- Frame and pressure vessel of a hand hydraulic cable crimper. It holds cylinder, pump and valves, and carries head, handle and lever.
- Heights are from the handle's seat, up toward the head.
- Ram: piston Ø34.95, foot at +39, travel 14.
- Head: M48 x 1.5, rim at +45, inner shoulder at +65.
- Handle: M45 x 1.5, tapped 11 deep. Inside it hangs a rubber oil bladder, lip bore Ø33.2, sealed by a stretched ring.
- Right side: plunger Ø6.98 at +9, bottoming 8.5 beyond the tool's axis, stroke 8.5, with gland M12 x 1; lever lug Ø12.035 at +29, 14 deep, cross-pinned from the back by a Ø4 x 24 spring pin 15 from the tool's axis.
- Back: release cap M14 x 1 at +22, over a Ø4 ball.
- Also inside: check balls Ø4 and Ø6, a relief needle with a 60° cone, two M8 x 1 screws, and a Ø5.06 suction tube, pressed in 6 deep from the bladder's side with a 0.5 strainer above it.
- Loads: 816 bar; 78.5 kN pull from the head; 4.1 kN from the lug.
- Mineral oil inside, weather outside.
- 5,000 a year.

One piece avoids high-pressure joints between cylinder, pump and valves. I turn it from toughened 42CrMo4 bar, then drill, tap and hone it.

The cylinder's side wall is thinnest in the cove under the head thread: Ø45.8 over the Ø35 bore. Hoop stress there is 81.6 × 3.81 = 311 MPa, about half of yield. The cove's 2 mm radius softens the notch.

Between the cylinder floor and the bladder's recess lie 47 mm of steel for the valves. Every passage is a straight hole from an open face. The two check balls share one stepped hole, Ø7, Ø5, then Ø3, and the pump's passage enters between them. Each ball's seat is a 60° cone that can be lapped from the ball's own side.

A Ø35.5 undercut at the cylinder floor lets the hone run out. Flat spot faces seat lug, gland and cap on the round side. Below the handle thread, a Ø34 groove takes the bladder's lip and a Ø40 collar backs its ring.

The part in OpenSCAD (millimetres):

```openscad
// Body.

$fn = 96;

eps = 0.01;

FINE = 1;
LEAD = 0.5;
BODY_D = 48; BODY_BARE = 45; BODY_TOP = 65; COVE_R = 2;  // M48 x 1.5 above the bare part and its cove
BORE = 35; BORE_FLOOR = 39; BORE_LEAD = 2;
RUNOUT_D = 35.5; RUNOUT_H = 3.5; RUNOUT_R = 2;  // undercut that the hone runs out into
CUP_THREAD = 45; CUP_THREAD_L = 12;  // M45 x 1.5
RELIEF_W = 3.15; RELIEF_DEEP = 1.1;  // behind the large threads
SPIGOT_D = 37; SPIGOT_END = -21; SPIGOT_COLLAR = 40;  // carries the bladder; the collar backs its ring
LIP_D = 34; LIP_FROM = -19.5; LIP_TO = -15;  // groove for the bladder's lip
RECESS_D = 31; RECESS_FLOOR = -8;
LUG_Z = 29; PUMP_Z = 9; RELEASE_Z = 22;
LUG_SPOT = 16;
LUG_FACE = 22.5;
LUG_HOLE = 12;
LUG_IN = 14;
LUG_PIN = 4;
LUG_PIN_X = 15;
LUG_PIN_END = -11;
PORT = 12; PORT_PILOT = 13.5; PORT_FACE = 21.5; GLAND_MALE = 8.5; TAP_PAST = 1.5;  // M12 x 1 under a bore that centres the gland
PUMP_BORE = 7; PUMP_PILOT = 6.8; PUMP_FLOOR = -8.5;
SEAL_BORE = 10;
SEAL_FLOOR = 5;
SEAL_MOUTH = 10.8;
SEAL_LEAD = 30;
POINT = 118;  // drill points
SEAT_HOLE = 3; SEAT_ANGLE = 30; SEAT_LAND = 0.3;  // lapped seats: least passage, degrees a side, land past the ball's circle of contact
VALVE_X = -12;
INLET_BALL = 4; INLET_ROOM = 5; INLET_STEP = 5;
OUTLET_BALL = 6; OUTLET_ROOM = 7; OUTLET_STEP = 16;
SCREW_D = 8;
SCREW_TAPPED = 10.5;
SUCTION_D = 5;
SUCTION_IN = 6;
STRAINER_T = 0.5;
OVERLOAD_Y = -11;
OVERLOAD_ROOM = 7;
OVERLOAD_STEP = 22;
OVERLOAD_FEED = 27.5;
OVERLOAD_HOLE = 1.2; OVERLOAD_SEAT = 1.3;  // the hard needle beds its own seat
NEEDLE_ANGLE = 30;
PASSAGE = 2.5; PASSAGE_Y = -3.25; RETURN_D = 3.5; RETURN_Y = 8.5;
RELEASE_BALL = 4; RELEASE_ROOM = 5; RELEASE_STEP = 3.5;
CAP_THREAD = 14; CAP_SPOT = 22; CAP_FACE = 21; CAP_TAPPED = 10.5; CAP_FLOOR = 9;  // M14 x 1
WASHER_SEAT = 18.25;
WASHER_SUNK = 1;
HEAD_D = 58;

// Height of a drill's point.
function point(d) = d / 2 / tan(POINT / 2);

// Outside diameter of a ball's seat.
function land(ball) = round(10 * (ball * cos(SEAT_ANGLE) + SEAT_LAND)) / 10;

// Height of a ball's seat in the point of the drill that made its room.
function seat(step, room, ball) = step - point(room - land(ball));

PORT_TAPPED = PORT_FACE - GLAND_MALE - TAP_PAST;
PORT_FLOOR = PORT_TAPPED - TAP_PAST;
INLET_SEAT = seat(INLET_STEP, INLET_ROOM, INLET_BALL);
OUTLET_SEAT = seat(OUTLET_STEP, OUTLET_ROOM, OUTLET_BALL);
RELEASE_SEAT = seat(RELEASE_STEP, RELEASE_ROOM, RELEASE_BALL);
NEEDLE_SEAT = OVERLOAD_STEP + point(OVERLOAD_ROOM - OVERLOAD_SEAT);

// rotations that point a tool's z each way
ABOVE = [0, 0, 0];
BELOW = [180, 0, 0];
LEFT = [0, -90, 0];
FRONT = [90, 0, 0];

// Revolves the corners [diameter, z] about Z.
module turned(outline) {
    rotate_extrude()
        polygon([for (p = outline) [p[0] / 2, p[1]]]);
}

module ring(outer, inner, start, end) {
    turned([[inner, start], [outer, start], [outer, end], [inner, end]]);
}

// The room that a drill leaves, from at, with its full diameter to depth.
module drilled(at, along, d, depth, pointed = true) {
    translate(at) rotate(along)
        turned([[0, -eps], [d, -eps], [d, depth], [0, depth + (pointed ? point(d) : 0)]]);
}

// The room that a full-radius tool leaves, down to the diameter d.
module cove(d, at, radius) {
    rotate_extrude()
        translate([d / 2 + radius, at]) circle(radius);
}

// A cone that has the diameter d in the plane at, and narrows along.
module taper(at, along, d, degrees) {
    translate(at) rotate(along)
        turned([[0, -0.1], [d + 0.2 * tan(degrees), -0.1], [0, d / 2 / tan(degrees)]]);
}

BODY_LOWER = [
    [SPIGOT_D - 2 * LEAD, SPIGOT_END], [SPIGOT_D, SPIGOT_END + LEAD],
    [SPIGOT_D, LIP_TO], [SPIGOT_COLLAR, LIP_TO], [SPIGOT_COLLAR, -CUP_THREAD_L],
    [CUP_THREAD - 2 * RELIEF_DEEP, -CUP_THREAD_L], [CUP_THREAD, RELIEF_DEEP - CUP_THREAD_L], [CUP_THREAD, 0]];
BODY_UPPER = [[BODY_D, 0], [BODY_D, BODY_TOP - RELIEF_DEEP], [BODY_D - 2 * RELIEF_DEEP, BODY_TOP]];
BODY_BORE = [[BORE + 1.5, BODY_TOP], [BORE, BODY_TOP - BORE_LEAD]];
RUNOUT = [
    [BORE, BORE_FLOOR + RUNOUT_H], [RUNOUT_D, BORE_FLOOR + RUNOUT_H - 1],
    for (i = [0 : 24]) let (a = i * 90 / 24)
        [RUNOUT_D - 2 * RUNOUT_R * (1 - cos(a)), BORE_FLOOR + RUNOUT_R * (1 - sin(a))]];

PASSAGES = [  // from, way, diameter, depth
    // outlet
    [[VALVE_X, 0, BORE_FLOOR], BELOW, OUTLET_ROOM, BORE_FLOOR - OUTLET_STEP],
    // overload
    [[0, OVERLOAD_Y, RECESS_FLOOR], ABOVE, OVERLOAD_ROOM, OVERLOAD_STEP - RECESS_FLOOR],
    // suction
    [[VALVE_X, 0, RECESS_FLOOR], ABOVE, SUCTION_D, SUCTION_IN + STRAINER_T],
    // return
    [[0, RETURN_Y, RECESS_FLOOR], ABOVE, RETURN_D, RELEASE_Z - RECESS_FLOOR],
    // release feed
    [[0, PASSAGE_Y, BORE_FLOOR], BELOW, PASSAGE, BORE_FLOOR - RELEASE_Z + PASSAGE],
    // overload feed
    [[0, OVERLOAD_Y, BORE_FLOOR], BELOW, PASSAGE, BORE_FLOOR - OVERLOAD_FEED],
    // overload seat
    [[0, OVERLOAD_Y, OVERLOAD_STEP], ABOVE, OVERLOAD_HOLE, OVERLOAD_FEED - OVERLOAD_STEP],
    // pump
    [[PUMP_FLOOR, 0, PUMP_Z], LEFT, PASSAGE, PUMP_FLOOR - VALVE_X]];

SEATS = [  // the passage that begins in each ball's seat, and the ball
    [[VALVE_X, 0, OUTLET_SEAT], BELOW, INLET_ROOM, OUTLET_SEAT - INLET_STEP, OUTLET_BALL],
    [[VALVE_X, 0, INLET_SEAT], BELOW, SEAT_HOLE, INLET_SEAT - RECESS_FLOOR - SUCTION_IN, INLET_BALL],
    [[0, RELEASE_SEAT, RELEASE_Z], FRONT, SEAT_HOLE, RELEASE_SEAT - PASSAGE_Y, RELEASE_BALL]];

side = BODY_D / 2;

difference() {
    turned(concat(
        [[0, RECESS_FLOOR], [RECESS_D, RECESS_FLOOR], [RECESS_D, SPIGOT_END]],
        BODY_LOWER, BODY_UPPER, BODY_BORE, RUNOUT, [[0, BORE_FLOOR]]));

    ring(HEAD_D, LIP_D, LIP_FROM, LIP_TO);
    ring(HEAD_D, CUP_THREAD - 2 * RELIEF_DEEP, -RELIEF_W, 0);
    cove(BODY_D - 2 * RELIEF_DEEP, BODY_BARE + LEAD, COVE_R);

    // seat of the lug
    for (b = [[LUG_SPOT, LUG_FACE], [LUG_HOLE, LUG_FACE - LUG_IN - LEAD]])
        drilled([side, 0, LUG_Z], LEFT, b[0], side - b[1], pointed = false);
    drilled([LUG_PIN_X, side, LUG_Z], FRONT, LUG_PIN, side - LUG_PIN_END + LEAD, pointed = false);

    // pump
    for (b = [[PORT_PILOT, PORT_FACE], [PORT, PORT_TAPPED], [PORT - FINE, PORT_FLOOR], [SEAL_BORE, SEAL_FLOOR],
              [PUMP_BORE, PUMP_FLOOR + LEAD], [PUMP_PILOT, PUMP_FLOOR]])
        drilled([side, 0, PUMP_Z], LEFT, b[0], side - b[1], pointed = false);
    taper([PORT_FLOOR, 0, PUMP_Z], LEFT, SEAL_MOUTH, SEAL_LEAD);

    // release valve
    for (b = [[CAP_SPOT, CAP_FACE + WASHER_SUNK], [WASHER_SEAT, CAP_FACE],
              [CAP_THREAD, CAP_TAPPED], [CAP_THREAD - FINE, CAP_FLOOR]])
        drilled([0, side, RELEASE_Z], FRONT, b[0], side - b[1], pointed = false);
    drilled([0, side, RELEASE_Z], FRONT, RELEASE_ROOM, side - RELEASE_STEP);

    for (p = PASSAGES)
        drilled(p[0], p[1], p[2], p[3]);
    for (s = SEATS) {
        drilled(s[0], s[1], s[2], s[3]);
        taper(s[0], s[1], land(s[4]), SEAT_ANGLE);
    }
    taper([0, OVERLOAD_Y, NEEDLE_SEAT], ABOVE, OVERLOAD_SEAT, NEEDLE_ANGLE);
    drilled([VALVE_X, 0, BORE_FLOOR], BELOW, SCREW_D, SCREW_TAPPED, pointed = false);
    drilled([0, OVERLOAD_Y, RECESS_FLOOR], ABOVE, SCREW_D, SCREW_TAPPED, pointed = false);
}
```
